Posts hold up the rail round a vehicle's load deck; at the cut corners, pairs of them also carry a plate for a monitor. This is the corner type, 40 a year.

- It is welded between the deck frame and the rail, both of 25 mm square members, with 275 mm clear between them.
- From its foot, M5 screws for the plate enter the middle of the outer face at 195 and 245 mm. They must be removable, and nobody can reach behind them.
- The plate carries a monitor of up to 5 kg, shared with a second post.
- Payload may be strapped to the rail: allow 265 N sideways from any direction, at the rail's centre, 12.5 mm above the post's top, on one post alone.
- It stands outdoors.

Strapped payload decides the section, not the monitor. At the foot, 265 N × 287.5 mm gives 76,200 N·mm. A 25 × 2 mm square tube is weakest across its diagonal, where this makes about 81 MPa. That is below the yield of 6061 softened by welding, roughly 110 MPa, and in practice neighbouring posts help through the rail.

The same 25 mm width as the members above and below lets the weld run along flush faces. Both ends are sawn square at 275 mm, so there is no fitting work over 40 pieces.

Two 7 mm holes in the outer face, 195 and 245 mm up, take blind rivet nuts for the M5 screws. They are drilled in a jig before welding and let the hot air out while the ends are closed, so the welding needs no other vent.

A 3 mm hole in the middle of the inner face, 15 mm above the foot, is the drain, and is left open. Without it, once nuts and screws fill the two upper holes, rain that seeps past them could stand about 190 mm deep inside and burst the tube when it freezes. With it, only a puddle some 14 mm deep stays, which can rise as it freezes. At the drain, 265 N × 272.5 mm makes about 80 MPa across the diagonal of the drilled section, no more than at the foot.

CAD program (CadQuery, mm):

```python
"""Corner post. It lies along X about its middle, with its foot at -X and its outer face toward -Y."""

import cadquery as cq

tube, tube_wall, tube_r = 25, 2, 1
deck_top, rail_top = 570, 870
post_l = rail_top - tube - deck_top
rivet_d = 7
vent_d = 3
corner_screw_zs = (765, 815)
post_z = deck_top + post_l / 2

result = (
    cq.Workplane("XY")
    .box(post_l, tube, tube)
    .edges("|X")
    .fillet(tube_r)
    .faces(">X")
    .workplane()
    .rect(tube - 2 * tube_wall, tube - 2 * tube_wall)
    .cutThruAll()
)

result = (
    result.copyWorkplane(cq.Workplane("XZ", origin=(0, -tube / 2, 0)))
    .pushPoints([(z - post_z, 0) for z in corner_screw_zs])
    .circle(rivet_d / 2)
    .cutBlind(-(tube_wall + 1))
)

# the drain, left open
result = (
    result.copyWorkplane(cq.Workplane("XZ", origin=(0, tube / 2, 0)))
    .pushPoints([(15 - post_l / 2, 0)])
    .circle(vent_d / 2)
    .cutBlind(tube_wall + 1)
)
```
